- A soft silicone leg seals on the rigid nose of a pump's cap. This part holds the leg's neck against the nose from outside.
- Datum: end face of the cap's boss, on the axis; x across, y up, z toward the toe. All outlines are D-shaped (flat below, arched above), width x height.
- Neck: 21 x 22 mm outside and 16 x 17 mm inside when free, from z = 0 to 3. A lip of 23.4 x 24.4 mm lies before it, and a shoulder of 26 x 27 mm behind.
- Nose inside the neck: 16.8 x 17.8 mm.
- Cap: two holes, 2.8 mm across and 3.5 mm deep, at x = ±3.5, y = -15, to keep this part from turning.
- Water at 25 kPa inside; sea water outside.
- The silicone lip is worked through it by hand.
- Six are needed a year.

Silicone seals only while it is squeezed, and the neck would swell away from the nose under pressure. A closed, stiff ring prevents that. Its opening is 20.6 x 21.6 mm, so the neck's wall, 2.5 mm when free, is left 1.9 mm between ring and nose: a squeeze of about a quarter.

The ring fills the neck's 3 mm of length. It overlaps the lip by 1.4 mm a side, little enough for the lip to be folded through.

Outside it measures 32 x 33 mm, which leaves a band 5.7 mm wide. That is far stiffer than the silicone, and leaves room for two 2.5 mm pegs, 3 mm long, that enter the cap. The edge toward the cap is chamfered by 1 mm, and a shallow groove runs round the outside.

PLA is stiff and carries little here. It is printed solid, on the face away from the cap, so the pegs stand up.

CAD program (FreeCAD, mm):

```python
"""Locking ring."""

import math
import FreeCAD as App
import Part
from FreeCAD import Vector

SIDES = (-1, 1)
LEAD_IN = 0.5
SQUEEZE = 0.4
RING_CHAMFER, RING_GROOVE = 1, 0.3
PEG_D, PEG_L, PEG_PITCH, PEG_Y = 2.5, 3, 7, -15  # two pegs in the cap's boss keep the locking ring from turning
ROOT_HALF, ROOT_TOP, ROOT_SPRING, ROOT_CORNER = 16, 16.5, -7, 8
LIP_Z = 7
NECK_Z = 10
NECK_IN = 5.5


def arch(half, top, bottom, spring, corner, weight=math.sqrt(0.5)):
    """A conic arch on a flat foot with round corners."""
    crown = Part.BSplineCurve()
    crown.buildFromPolesMultsKnots(
        [Vector(half, spring, 0), Vector(half, top, 0), Vector(0, top, 0), Vector(-half, top, 0), Vector(-half, spring, 0)],
        [3, 2, 3],
        [0.0, 1.0, 2.0],
        False,
        2,
        [1.0, weight, 1.0, weight, 1.0],
    )
    x, y = half - corner, bottom + corner
    d = corner * math.sqrt(0.5)
    curves = [
        crown,
        Part.LineSegment(Vector(-half, spring, 0), Vector(-half, y, 0)),
        Part.Arc(Vector(-half, y, 0), Vector(-x - d, y - d, 0), Vector(-x, bottom, 0)),
        Part.LineSegment(Vector(-x, bottom, 0), Vector(x, bottom, 0)),
        Part.Arc(Vector(x, bottom, 0), Vector(x + d, y - d, 0), Vector(half, y, 0)),
        Part.LineSegment(Vector(half, y, 0), Vector(half, spring, 0)),
    ]
    return Part.Wire([c.toShape() for c in curves])


def root_section(inset, z):
    """The D-shaped outline of the leg's root, inset all round."""
    section = arch(ROOT_HALF - inset, ROOT_TOP - inset, inset - ROOT_TOP, ROOT_SPRING + inset / 2, ROOT_CORNER - inset * 0.6)
    return section.translated(Vector(0, 0, z))


groove = (NECK_Z - LIP_Z + RING_CHAMFER) / 2
rim = ((RING_CHAMFER, 0), (0, RING_CHAMFER), (0, groove - RING_GROOVE), (RING_GROOVE, groove), (0, groove + RING_GROOVE), (0, NECK_Z - LIP_Z))
ring = Part.makeLoft([root_section(inset, z) for inset, z in rim], True, True)
ring = ring.cut(Part.Face(root_section(NECK_IN + SQUEEZE / 2, 0)).extrude(Vector(0, 0, NECK_Z - LIP_Z)))
pegs = [Part.makeCylinder(PEG_D / 2, PEG_L + RING_CHAMFER, Vector(side * PEG_PITCH / 2, PEG_Y, -PEG_L)) for side in SIDES]
ring = ring.fuse(pegs)
ring = ring.makeChamfer(LEAD_IN, [e for e in ring.Edges if e.CenterOfMass.z < -PEG_L + 0.01])

result = ring
Part.show(result)
```
